Under a toy robot seated on a turntable, this gear takes the drive from the robot's upright wheel and passes it to a flat idler, at about 46 rpm and up to 8 mN m. Heights are from the table: the upright wheel has 36 teeth of module 0.8, is 7 mm wide, and has its level axis at 31 mm, sinking up to 0.15; its mid-plane stands 9.6 mm to one side of this gear's axis. The idler has 26 teeth of module 0.8, lies from 10.5 to 13.5 mm high and is 15.2 mm away, on a 2.8 mm pin that ends at 14.4 and has no head, so this gear must keep it down; the axle is a 3.6 mm split pin rising from a face at 9.2, with barbs 4.4 mm across from 14.2 upwards, a rest stands under the mesh up to 13.85, and above 13.5 a ring leaves 14.2 mm of radius. The yearly number is 60,000.

Turning a level axis into an upright one needs a crown. Thirty teeth stand up from a disc 26.4 mm across, 1 mm inside the ring and 0.6 mm clear of the idler's pin. The disc reaches over the idler and keeps it on that pin. Below it, a 12-tooth pinion fits the idler's distance: 0.8 × (12 + 26) / 2 = 15.2 mm.

The crown's teeth lie between 11.8 and 13 mm radius, under the wheel's width. Their spacing there is 2.47 to 2.72 mm against the wheel's 2.51, and generous backlash takes up the difference. Their roots are at 15.33 mm, which leaves room for the wheel when it sinks.

The wheel presses on one side only and would tilt the disc. With the pinion standing on the face at 9.2 mm, the disc's underside is 0.15 mm above the rest, which stops the tilt.

The bore is 3.8 mm, widened to 4.6 in the disc so that the barbs sit inside it. At this speed and load ABS is enough. Crown and pinion lie in opposite halves of the mould, with the gate on the plain rim.

The part in build123d (millimetres):

```python
"""Platform crown gear. The belly wheel turns its crown; its pinion drives the idler."""

from math import acos, copysign, cos, degrees, pi, radians, sin, tan
from build123d import *

DRAFT = 1  # degrees, on walls
PIN_DRAFT = 0.6  # degrees, on pins, bores and teeth
NO_DRAFT = 3  # faces no taller than this, and fits and bearings, stay square
PLAY = 0.2  # running clearance
BARB = 0.4
COARSE = 0.8
PRESSURE_ANGLE = 20
BACKLASH, CROWN_BACKLASH = 0.2, 0.65  # in modules, for a pair; a crown's straight teeth need more
BELLY_TEETH = 36


def polar(radius, angle, about=(0, 0)):
    return about[0] + radius * cos(radians(angle)), about[1] + radius * sin(radians(angle))


TABLE_CROWN_TEETH = 30
TABLE_PINION_TEETH = 12
PLATFORM_SEAT_HEIGHT = 31
SETTLE = 0.15  # how far the belly wheel sinks in its play
TABLE_CROWN_ROOT, TABLE_CROWN_RADII, TABLE_PIN = PLATFORM_SEAT_HEIGHT - SETTLE - COARSE * (BELLY_TEETH / 2 + 1.4), (11.8, 13), 3.6
TABLE_PEDESTAL = 9.2
TABLE_CROWN_WEB = 14.1


def contour(*points):
    """A closed outline. A point is (x, y), (x, y, corner radius), or ((x, y), (x, y)) for an arc through the first to the second."""
    spots = [Vector(*(p[1] if isinstance(p[0], tuple) else p[:2])) for p in points]
    corners = []
    for k, (point, spot) in enumerate(zip(points, spots)):
        if len(point) == 3:
            back, ahead = (spots[k - 1] - spot).normalized(), (spots[(k + 1) % len(spots)] - spot).normalized()
            half = radians(back.get_angle(ahead)) / 2
            leg, middle = point[2] / tan(half), spot + (back + ahead).normalized() * (point[2] / sin(half) - point[2])
            corners.append((spot + back * leg, middle, spot + ahead * leg))
        else:
            corners.append((spot, None, spot))
    runs = []
    for k, (point, (start, middle, end)) in enumerate(zip(points, corners)):
        last = corners[k - 1][2]
        if isinstance(point[0], tuple):
            runs.append((last, Vector(*point[0]), start))
        elif (start - last).length > 1e-6:
            runs.append((last, start))
        if middle:
            runs.append((start, middle, end))
    edges = [Edge.make_line(*run) if len(run) == 2 else Edge.make_three_point_arc(*run) for run in runs]
    if sum((edge @ (k / 4)).cross(edge @ ((k + 1) / 4)).Z for edge in edges for k in range(4)) < 0:  # clockwise
        edges = [Edge.make_line(*run[::-1]) if len(run) == 2 else Edge.make_three_point_arc(*run[::-1]) for run in runs[::-1]]
    return Face(Wire(edges))


def prism(outline, base, top, draft=None):
    """The outline, extruded from the level base to the level top and narrowing by its draft."""
    height = abs(top - base)
    draft = DRAFT * (height > NO_DRAFT + 1e-6) if draft is None else draft
    solids = [Solid.extrude_taper(face, (0, 0, height), draft) if draft else Solid.extrude(face, (0, 0, height)) for face in outline.faces()]
    return Compound([Pos(0, 0, base) * (solid if top > base else solid.mirror(Plane.XY)) for solid in solids])


def pad(outline, base, top, draft=None):
    add(prism(outline, base, top, draft))


def bar(outline, plane, start, end):
    """An outline in another plane, extruded square from start to end along that plane's normal."""
    return plane * prism(outline, start, end, 0).solid()


def lathed(*profile):
    """The solid that a profile of (radius, height) points sweeps round Z."""
    return Solid.revolve(Plane.XZ * contour(*profile), 360, Axis.Z)


def pin(d, base, top, lead=0, draft=None):
    """A round pin, d across at the level base, with draft if it is long and a lead-in at its tip."""
    length, way = abs(top - base), copysign(1, top - base)
    draft = PIN_DRAFT * (length > NO_DRAFT + 1e-6) if draft is None else draft
    tip = d / 2 - (length - lead) * tan(radians(draft))
    return lathed((0, base), (d / 2, base), (tip, top - way * lead), *([(tip - lead, top)] if lead else []), (0, top))


def boss(d, base, top, *places, draft=None):
    with Locations(*(places or [(0, 0)])):
        add(pin(d, base, top, draft=draft))


def bore(d, mouth, floor, *places, draft=None):
    with Locations(*(places or [(0, 0)])):
        add(pin(d, mouth, floor, draft=draft), mode=Mode.SUBTRACT)


def gear_outline(module, teeth, shift=0, less=0, inner=False):
    """Involute teeth, the first on +X. less is taken off all round, for draft. inner: the hole of a ring with inner teeth."""
    pitch, angle = module * teeth / 2, radians(PRESSURE_ANGLE)
    base = pitch * cos(angle)
    tip, root = pitch + module * (1.25 if inner else 1 + shift) - less, pitch - module * (0.85 if inner else 1.25 - shift) - less
    thickness = module * (pi / 2 + 2 * shift * tan(angle) + BACKLASH / 2 * (1 if inner else -1)) - 2 * less

    def half(radius):
        roll = acos(base / max(radius, base))
        return degrees(thickness / (2 * pitch) + tan(angle) - angle - tan(roll) + roll)

    foot = max(base, root)
    middle, points = foot + 0.4 * (tip - foot), []
    for k in range(teeth):
        rising, falling = ([polar(r, 360 * k / teeth + side * half(r)) for r in (root, foot, middle, tip)] for side in (-1, 1))
        points += [rising[0], rising[1], (rising[2], rising[3]), falling[3], (falling[2], falling[1]), falling[0]]
    return contour(*points)


def teeth_pad(module, teeth, base, top, shift=0):
    """A spur gear between two levels; a wide one has draft on its flanks."""
    height = abs(top - base)
    if height <= NO_DRAFT + 1e-6:
        return pad(gear_outline(module, teeth, shift), base, top)
    ends = [Pos(0, 0, z) * gear_outline(module, teeth, shift, less) for z, less in ((base, 0), (top, 1.2 * height * tan(radians(PIN_DRAFT))))]
    loft(ends, ruled=True)


def crown_teeth(module, teeth, root, inner, outer, shift=0):
    """Teeth that stand up from the level root between two radii; their pitch plane lies 1.4 modules, plus the mating wheel's shift, above it."""
    flank, half, top = tan(radians(PRESSURE_ANGLE)), module * (pi - 2 * CROWN_BACKLASH) / 4, root + (2.1 + shift) * module
    foot, tip = half + (1.4 + shift) * module * flank, half - 0.7 * module * flank
    tooth = bar(contour((-foot, root), (foot, root), (tip, top), (-tip, top)), Plane.YZ, inner, outer)
    with PolarLocations(0, teeth):
        add(tooth)


web, foot = TABLE_CROWN_WEB, TABLE_PEDESTAL + 0.1
with BuildPart() as part:
    boss(2 * TABLE_CROWN_RADII[1] + 0.4, web, TABLE_CROWN_ROOT)
    crown_teeth(COARSE, TABLE_CROWN_TEETH, TABLE_CROWN_ROOT, *TABLE_CROWN_RADII)
    teeth_pad(COARSE, TABLE_PINION_TEETH, web, foot)
    bore(TABLE_PIN + PLAY, web, foot, draft=0)
    bore(TABLE_PIN + 2 * BARB + PLAY, TABLE_CROWN_ROOT, web)

result = part.part
```
